- Holds a belt-drive motor in the side of a robot's turret and lets its belt be tensioned.
- Datum: the motor's axis at mid-adjustment, x forward, z up.
- Motor: 60 mm square flange, 50 mm pilot 3 mm high, four 4.5 mm holes on a 70 mm circle at 45°. Its body, 1.6 kg, hangs inward through a window; its screws enter from the body side.
- The turret offers three M4 threads, flush with the motor's flange face, at (39, −15), (40, 13) and (−20, 41).
- The driven shaft lies 109.35 mm away, 66° up from forward. The motor needs 2 mm of travel along that line.
- The belt, 9 mm wide, runs with its middle 12 mm outside the flange face.
- The belt's strands differ by 65 N at peak torque.
- Dry inside. 300 a year.

The motor's screws come from behind its flange, so the plate itself must hold their threads. In 4 mm of S235 an M4 thread has more than five turns, which suits a joint that is seldom opened. The same plate stays well clear of the belt, whose inner edge runs 7.5 mm outside the flange face.

A 50.3 mm hole locates the motor's pilot. Three ears reach the turret's threads. Their slots, 4.5 mm wide and 6.5 long, all point along the line to the driven shaft, so the motor moves straight away from it and the belt tightens without skewing.

The outline is a band round the four motor screws and the three ears, about 76 × 77 mm. All of it is flat, so it is laser-cut, then drilled and tapped in a jig and zinc plated.

CAD program (build123d, mm):

```python
"""Shoulder motor plate, drawn flat: x is forward and y is up, the brief's z. Its outer face is z = 0; the face at z = 4 lies on motor and turret."""

import math
from typing import NamedTuple
from build123d import *

CENTRE = [(0, 0)]
CLEAR = {2: 2.4, 2.5: 2.9, 3: 3.4, 4: 4.5, 5: 5.5, 6: 6.6}
DOWN = (Align.CENTER, Align.CENTER, Align.MAX)


def ring(pcd, count, start=None, at=(0, 0)):
    """Spots on a bolt circle, straddling the axes unless a start angle is given."""
    turns = [math.radians((180 / count if start is None else start) + k * 360 / count) for k in range(count)]
    return [(at[0] + pcd / 2 * math.cos(t), at[1] + pcd / 2 * math.sin(t)) for t in turns]


def on_x(x, way, spots):
    """Places at spots (y, z) on a face that looks along way * x."""
    return [Location((x, y, z), (0, 90 * way, 0)) for y, z in spots]


def on_z(z, way, spots):
    return [Location((x, y, z), (90 - 90 * way, 0, 0)) for x, y in spots]


class Servo(NamedTuple):
    """Short AC servo with brake and absolute encoder. Its flange face is z = 0, the shaft looks up, the sockets along x or, at 0, out of the rear end."""
    frame: float
    length: float
    pilot: float
    pcd: float
    screw: float
    flange: float
    shaft: float
    out: float
    sockets: float

    def socket(self, kind):
        """The mouth of the socket for the power lead P or the encoder lead E."""
        y = SOCKET_Y if kind == "P" else -SOCKET_Y
        return (on_x(self.frame / 2, 1, [(y, -self.sockets)]) if self.sockets else on_z(-self.length, -1, [(0, y)]))[0]


SERVO400 = Servo(60, 108, 50, 70, 4, 6, 14, 18, 98)
SOCKET_Y = 5  # power socket to one side of a servo's middle, encoder socket to the other
BIG_PLATE = 4
PILOT_PLAY = 0.3
TRAVEL = 2  # of the slots that tension a belt
BELT2_WAY = 246  # degrees from +x toward +y, from the driven shaft to the motor
PLATE2_EARS = [(39, -15), (40, 13), (-20, 41)]  # from the motor


def outline(circles, inset=0):
    """The face within a band laid anticlockwise round circles (x, y, radius); a negative radius is a hollow."""
    hubs = [(Vector(x, y), r - inset) for x, y, r in circles]
    turns = [math.atan2((b - a).Y, (b - a).X) - math.acos((p - q) / (b - a).length) for (a, p), (b, q) in zip(hubs, hubs[1:] + hubs[:1])]
    at = lambda k, t: hubs[k][0] + Vector(math.cos(t), math.sin(t)) * hubs[k][1]
    edges = []
    for k, (_, r) in enumerate(hubs):
        sweep = (turns[k] - turns[k - 1]) % math.tau - (math.tau if r < 0 else 0)
        edges.append(Edge.make_three_point_arc(at(k, turns[k - 1]), at(k, turns[k - 1] + sweep / 2), at(k, turns[k])))
        edges.append(Edge.make_line(at(k, turns[k]), at((k + 1) % len(hubs), turns[k])))
    return Face(Wire(edges))


def drill(places, d, deep):
    with Locations(*places):
        Cylinder(d / 2, deep, align=DOWN, mode=Mode.SUBTRACT)


def slots(places, wide, deep, turn=0):
    """Slots that let a motor slide on its screws."""
    room = Solid.extrude(Rot(0, 0, turn) * outline([(s * TRAVEL / 2, 0, wide / 2) for s in (-1, 1)]), Vector(0, 0, -deep))
    add([place * room for place in places], mode=Mode.SUBTRACT)


def motor_plate(servo, thick, shape, ears, turn=0, d=4):
    """A steel plate with the servo's pilot hole and threads, and slots for screws of d at its ears."""
    with BuildPart() as piece:
        extrude(shape, thick, dir=(0, 0, 1))
        drill(on_z(thick, 1, CENTRE), servo.pilot + PILOT_PLAY, thick)
        drill(on_z(thick, 1, ring(servo.pcd, 4)), servo.screw, thick)
        slots(on_z(thick, 1, ears), CLEAR[d], thick, turn)
    return piece.part


low, high, top = PLATE2_EARS
shape = [(-24, -24, 6), (24.5, -24.5, 5.5), (*low, 6), (*high, 6), (24.8, 24.8, 6), (*top, 6), (-24.5, 24.5, 5.5)]

result = motor_plate(SERVO400, BIG_PLATE, outline(shape), PLATE2_EARS, BELT2_WAY)
```
